Inside the sole of a leg brace's shoe, one stiff piece must pass the ankle's moment to the ground.

Datum: the ankle axis, x toward the toe.
- Below the piece lies a steel stirrup 3 mm thick, from x = 1 to 30. It has four M3 threads at x = 8 and 23, 14 mm either side of the middle. The foot rests above, so no screw head may stand up.
- Above it is a leather insole, held by three 5 mm hollow rivets at x = −14, 48 and 110.
- The footbed is flat to about x = 65 and then falls, by 6 mm at x = 102. The sole is 70 mm wide at the heel and 95 mm at the ball, and bends ahead of x = 130.

Load: 20 N m about the ankle in either direction, at each step. Sweat gets in. We build 120 a year and can have steel hardened.

The reach sets the force. The plate runs from x = −28 to 124, just short of where the sole bends, so 20 N m puts 161 N on its front end and 714 N on its heel end.

Thickness is 4 mm. At the front screws the moment is 161 N x 101 mm = 16.3 N m, about 170 MPa across the 46 mm width less its holes. At the rear screws it is at most 714 N x 36 mm = 25.7 N m, about 270 MPa. Soft 304 yields near 210 MPa and would bend there; 420 hardened to 45 HRC yields near 1,200 MPa.

But the load comes at each step, and that sets the thickness. At the rear screws the full section bears 25.7 N m / 123 mm³ = 209 MPa, and the holes' edges raise that 2.3 times, to about 480 MPa. Steel of this hardness with drilled holes bears about 700 MPa, from nothing to full, without end, and less in sweat. A plate of 3 mm would bear about 820 MPa at those edges and crack in time, though it would never yield.

The 4 mm ask something of the neighbours. The stirrup's floor must lie 7 mm below the plate's top at its underside, 1 mm lower than under a 3 mm plate, and the sole's recess goes down with it. The screws are M3 x 8, and their tips stand 1 mm out of the stirrup into the sole. The rivets need 1 mm more grip.

The plate is widest, 46 mm, where the screws weaken it, and narrows to 24 mm toward the ball, where the moment fades. At x = 67 it is bent down 9.5 degrees to follow the footbed.

The four screw holes are countersunk from above, so the heads lie flush. The rivet holes are 5.2 mm. The blank is lasered, bent and drilled while soft, and hardened last.

The part in FreeCAD (millimetres):

```python
"""Shank plate.

Here y runs toward the toe from the ankle axis, x across the foot and z up. The flat top face is z = 0, 78 below the axis.
"""

import math
import FreeCAD as App
import Part
from FreeCAD import Vector

M3_CLEAR = 3.4
M3_SINK = 6.72
SHANK_PLATE_T = 4  # at 3 the rear screws' holes would crack in time
SHANK_PLATE_PLAN, SHANK_PLATE_CORNER_R = [(-28, 14), (0, 23), (36, 23), (67, 12), (125, 12)], 9
SHANK_PLATE_KNEE, SHANK_PLATE_FALL, SHANK_PLATE_BEND_R = 67, 9.5, 4.5
SOLE_SCREWS = [(x, z) for x in (8, 23) for z in (-14, 14)]
SOLE_RIVET_XS = (-14, 48, 110)
SOLE_RIVET_HOLE = 5.2


def plate_top(x):
    return min(SHANK_PLATE_KNEE - x, 0) * math.tan(math.radians(SHANK_PLATE_FALL))


def bent_side(start, end, thick, radius):
    """A bent strip, seen along x."""
    fall = math.radians(SHANK_PLATE_FALL)
    centre = Vector(0, SHANK_PLATE_KNEE - (radius + thick / 2) * math.tan(fall / 2), -thick - radius)
    along = Vector(0, math.cos(fall), -math.sin(fall))

    def on_bend(r, angle):
        return centre + Vector(0, r * math.sin(angle), r * math.cos(angle))

    def at_end(point):
        return point + along * (end - point).dot(along)

    top = [on_bend(radius + thick, angle) for angle in (0, fall / 2, fall)]
    bottom = [on_bend(radius, angle) for angle in (fall, fall / 2, 0)]
    top_start, bottom_start = Vector(0, start, 0), Vector(0, start, -thick)
    top_end, bottom_end = at_end(top[-1]), at_end(bottom[0])
    return Part.Face(Part.Wire([
        Part.makeLine(top_start, top[0]),
        Part.Arc(*top).toShape(),
        Part.makeLine(top[-1], top_end),
        Part.makeLine(top_end, bottom_end),
        Part.makeLine(bottom_end, bottom[0]),
        Part.Arc(*bottom).toShape(),
        Part.makeLine(bottom[-1], bottom_start),
        Part.makeLine(bottom_start, top_start),
    ]))


def on_plate(x):
    """A place on the shank plate's top face."""
    return App.Placement(Vector(0, x, plate_top(x)), App.Rotation(Vector(1, 0, 0), -SHANK_PLATE_FALL * (x > SHANK_PLATE_KNEE)))


PLATE_RIVETS = [on_plate(x) for x in SOLE_RIVET_XS]


def shank_plate_face():
    points = [Vector(half, x, 0) for x, half in SHANK_PLATE_PLAN] + [Vector(-half, x, 0) for x, half in SHANK_PLATE_PLAN[::-1]]
    return Part.Face(Part.makePolygon(points + points[:1]))


tip, half = SHANK_PLATE_PLAN[-1]

strip = bent_side(SHANK_PLATE_PLAN[0][0] - 2, on_plate(tip - 1).Base, SHANK_PLATE_T, SHANK_PLATE_BEND_R)
strip.translate(Vector(-55, 0, 0))
strip = strip.extrude(Vector(110, 0, 0))

# The upright corners of the plan, but for those beyond the tip
plan = shank_plate_face()
plan.translate(Vector(0, 0, -20))
plan = plan.extrude(Vector(0, 0, 40))
corners = [e for e in plan.Edges if e.BoundBox.ZLength > 1 and e.CenterOfMass.y < tip - 1]
plan = plan.makeFillet(SHANK_PLATE_CORNER_R, corners)

plate = strip.common(plan)

# The tip's corners are square to the sloping top
tip_corners = [e for e in plate.Edges if abs(abs(e.CenterOfMass.x) - half) < 0.01 and e.CenterOfMass.y > tip - 2]
plate = plate.makeFillet(SHANK_PLATE_CORNER_R, tip_corners)

down = Vector(0, 0, -1)
holes = []
for x, z in SOLE_SCREWS:
    holes.append(Part.makeCylinder(M3_CLEAR / 2, 2 * SHANK_PLATE_T, Vector(z, x, 0), down))
    holes.append(Part.makeCone(M3_SINK / 2, 0, M3_SINK / 2, Vector(z, x, 0), down))
for place in PLATE_RIVETS:
    hole = Part.makeCylinder(SOLE_RIVET_HOLE / 2, 4 * SHANK_PLATE_T, Vector(0, 0, -2 * SHANK_PLATE_T))
    holes.append(hole.transformed(place.toMatrix()))
for hole in holes:
    plate = plate.cut(hole)

result = plate
Part.show(result)
```
